Design the beam that carries the front of a transport robot on its two swivel castors. Positions are from the beam's middle, as distance across / distance along the robot. Its top is 103 mm above the floor.

- Castors: centres 240 mm to each side, plates 67 mm across and 77 mm along with their tops 100 mm above the floor, M8 holes 51.5 mm apart across and 61.5 mm along. They are bolted from below. The 75 mm wheels trail by 30 mm, swing all round, and rise 8 mm on their springs.
- Side frames stand on top, with M6 screws at 188 / ±22 on each side.
- Posts to the base plate meet it from below at 105 / 0 on each side, with M6 screws.
- Scanner plate and slot floor stand on top, on M4 threads at 65 / ±28 and 140 / ±28 on each side.

Worst load is 610 N upward on one castor, with its wheel swung outward. One per robot, 100 a year.

With the wheel swung outward, the 610 N acts 240 + 30 - 188 = 82 mm outside the frame's screws: 50 N m. A flat 3 mm strip, 104 mm wide, would see about 320 MPa and yield. Two edges folded down make it a channel 22 mm deep, and the stress falls to about 64 MPa in S235 steel.

It is laser-cut, bent and powder coated, which needs no tool of its own. The web is 3 mm, exactly the height between the castor plates and the beam's top. The 98 mm between the flanges takes the castor plates. Deeper flanges would come into the way of the wheels, which rise to within a few millimetres of them on full spring travel.

The castors and the units on top are fixed from one side only, so their holes are sized for self-clinching nuts: 10.5 mm for M8 and 5.4 mm for M4. Frames and posts get plain 6.6 mm holes. At 560 mm long, the beam covers both castor plates.

The part in CadQuery (millimetres):

```python
"""Cross beam. From its middle, x runs along the robot and y across it; z = 0 is its top, 103 above the floor."""

import cadquery as cq

CLEAR = {3: 3.4, 4: 4.5, 5: 5.5, 6: 6.6, 8: 9}  # clearance holes, ISO 273 medium
SWIVEL_CASTOR_PLATE_HX = 61.5  # bolt holes apart, along the plate's length
SWIVEL_CASTOR_PLATE_HY = 51.5  # bolt holes apart, along its width
SHEET = 3
FRAME_BOLT_Y = 188
FRONT_X = -250
BEAM_W = 104
BEAM_H = 22
BEAM_HALF = 280
SEATS = (FRONT_X, 258)
BEAM_BOLT = 22
POST_Y = 105
MOUNT_X = 28
MOUNT_INNER = 65
MOUNT_OUTER = 140
CLINCH = {4: (5.4, 7.9, 2), 5: (6.4, 8.7, 2), 6: (8.7, 11, 4), 8: (10.5, 12.7, 5.5)}  # hole, body, height
CASTOR_Y = 240
CASTOR_HOLES = (SWIVEL_CASTOR_PLATE_HX, SWIVEL_CASTOR_PLATE_HY)
SIDES = (-1, 1)  # left, right


def grid(at, apart):
    """Two or four places round a middle."""
    return sorted({(at[0] + i * apart[0] / 2, at[1] + j * apart[1] / 2) for i in SIDES for j in SIDES})


def both(at):
    return [(at[0], s * at[1]) for s in SIDES]


seat = SEATS[0] - FRONT_X
mounts = (MOUNT_INNER, MOUNT_OUTER)

inside = (
    cq.Workplane("XY", origin=(0, 0, -BEAM_H))
    .box(BEAM_W - 2 * SHEET, 2 * BEAM_HALF, BEAM_H - SHEET, centered=(True, True, False))
    .edges("|Y and >Z")
    .fillet(SHEET)
)
channel = (
    cq.Workplane("XY", origin=(0, 0, -BEAM_H))
    .box(BEAM_W, 2 * BEAM_HALF, BEAM_H, centered=(True, True, False))
    .edges("|Y and >Z")
    .fillet(2 * SHEET)
    .cut(inside)
)

piece = (
    channel.faces(">Z")
    .workplane(origin=(0, 0, 0))
    .pushPoints(both((0, POST_Y)) + grid((seat, 0), (2 * BEAM_BOLT, 2 * FRAME_BOLT_Y)))
    .hole(CLEAR[6])
    .pushPoints([p for y in mounts for p in grid((0, 0), (2 * MOUNT_X, 2 * y))])
    .hole(CLINCH[4][0])
    .pushPoints([p for at in both((0, CASTOR_Y)) for p in grid(at, CASTOR_HOLES)])
    .hole(CLINCH[8][0])
)

result = piece
```
